Background: an oil cooler stands inside the rear of an engine-driven concrete screed. Its fans must draw outside air through the rear grille, not warm air from the engine bay. Design the part that leads the air and carries the cooler.

Positions are from the machine's centreline (x, right positive), the deck's top (z) and the rear panel's inner face.

- Grille: 280 mm wide, centred on x = 0, from z = 9 to 115.
- Cooler: 3.2 kg, core 260 × 120 mm, centred on x = 105, z = 114. Its inlet face is 36 mm ahead of the panel.
- Cooler fixings: four M6 bolts, 324 × 64 mm apart, put in from the cooler's side. Nothing behind them can be reached once the machine is built.
- Side frame at x = 285; a cross rib's underside at z = 182.8. Both are steel, as are deck and panel.
- Engine vibration, wet air.
- 150 needed yearly.

Deck, side frame and rear panel already close three sides of the air's path. The part only has to add a front wall, a left side and a top, so one sheet with two flanges does it. I use 2.28 mm mild steel, laser cut and bent, which can be welded to the steel around it.

The wall runs from x = -152, just outside the grille, to the side frame, and its top flange comes up to the cross rib. Both flanges reach back 36 mm to the rear panel. Flanges that stop at their bends leave the corner between them open by 4 mm, which lets in warm air from the engine bay. So each runs on 2.7 mm towards the other, and only 0.4 mm stays open. This seam is welded flush before the duct is fitted, and the same weld fills the small hole, up to 4 mm wide, where the two bends meet.

The window is 260 × 106 mm. It is 14 mm lower than the core, so 7 mm of sheet covers the core's upper and lower edges and limits leakage there.

Four 8.7 mm holes take M6 clinch nuts. They are pressed in before the duct is welded shut, so the cooler can later be bolted from the front alone.

CAD program (CadQuery, mm):

```python
"""Cooler duct. Leads the air from the rear grille to the cooler, which it carries.

x runs from the machine's centreline, y back from its axle, z up from the ground:
the deck's top is z = 526, the rear panel's inner face y = 845.
"""

import cadquery as cq

GA13 = 2.28
QUARTER = 6.35
BEND_R = {GA13: 3}  # inside radius on the brake
CLINCH_HOLE = {5: 6.4, 6: 8.7}  # self-clinching nuts
FRAME_HALF = 285
FRAME_REAR = 845
DECK_Z = 526
REAR_RIB_Z = (712, 940)
DUCT_Y, DUCT_LEFT, DUCT_TOP, DUCT_LAP = 809, -152, REAR_RIB_Z[0] - QUARTER / 2, 7
COOLER_X = 105
COOLER_Z = 640
COOLER = (260, 45, 120)
COOLER_BOLTS = (324, 64)

outside = BEND_R[GA13] + GA13
bend_x, bend_y, bend_z = DUCT_LEFT + outside, DUCT_Y + outside, DUCT_TOP - outside
lap = BEND_R[GA13] - 0.3  # the flanges run on past their bends, to a seam that is welded

# The wall with its left flange
side = (
    cq.Workplane("XY", origin=(0, 0, DECK_Z))
    .moveTo(FRAME_HALF, DUCT_Y)
    .lineTo(bend_x, DUCT_Y)
    .tangentArcPoint((DUCT_LEFT, bend_y), relative=False)
    .lineTo(DUCT_LEFT, FRAME_REAR)
    .lineTo(DUCT_LEFT + GA13, FRAME_REAR)
    .lineTo(DUCT_LEFT + GA13, bend_y)
    .tangentArcPoint((bend_x, DUCT_Y + GA13), relative=False)
    .lineTo(FRAME_HALF, DUCT_Y + GA13)
    .close()
    .extrude(bend_z - DECK_Z)
)
side_lap = cq.Workplane("XY", origin=(DUCT_LEFT, bend_y, bend_z)).box(
    GA13, FRAME_REAR - bend_y, lap, centered=False
)

# The wall with its top flange
top = (
    cq.Workplane("YZ", origin=(bend_x, 0, 0))
    .moveTo(DUCT_Y, DECK_Z)
    .lineTo(DUCT_Y, bend_z)
    .tangentArcPoint((bend_y, DUCT_TOP), relative=False)
    .lineTo(FRAME_REAR, DUCT_TOP)
    .lineTo(FRAME_REAR, DUCT_TOP - GA13)
    .lineTo(bend_y, DUCT_TOP - GA13)
    .tangentArcPoint((DUCT_Y + GA13, bend_z), relative=False)
    .lineTo(DUCT_Y + GA13, DECK_Z)
    .close()
    .extrude(FRAME_HALF - bend_x)
)
top_lap = cq.Workplane("XY", origin=(bend_x - lap, bend_y, DUCT_TOP - GA13)).box(
    lap, FRAME_REAR - bend_y, GA13, centered=False
)

# The cooler's window and bolts
window = cq.Sketch().rect(COOLER[0], COOLER[2] - 2 * DUCT_LAP).vertices().fillet(8)
result = (
    side.union(top)
    .union(side_lap)
    .union(top_lap)
    .copyWorkplane(cq.Workplane("XZ", origin=(COOLER_X, DUCT_Y, COOLER_Z)))
    .placeSketch(window)
    .cutBlind(-GA13)
    .copyWorkplane(cq.Workplane("XZ", origin=(COOLER_X, DUCT_Y, COOLER_Z)))
    .rarray(*COOLER_BOLTS, 2, 2)
    .hole(CLINCH_HOLE[6])
)
```
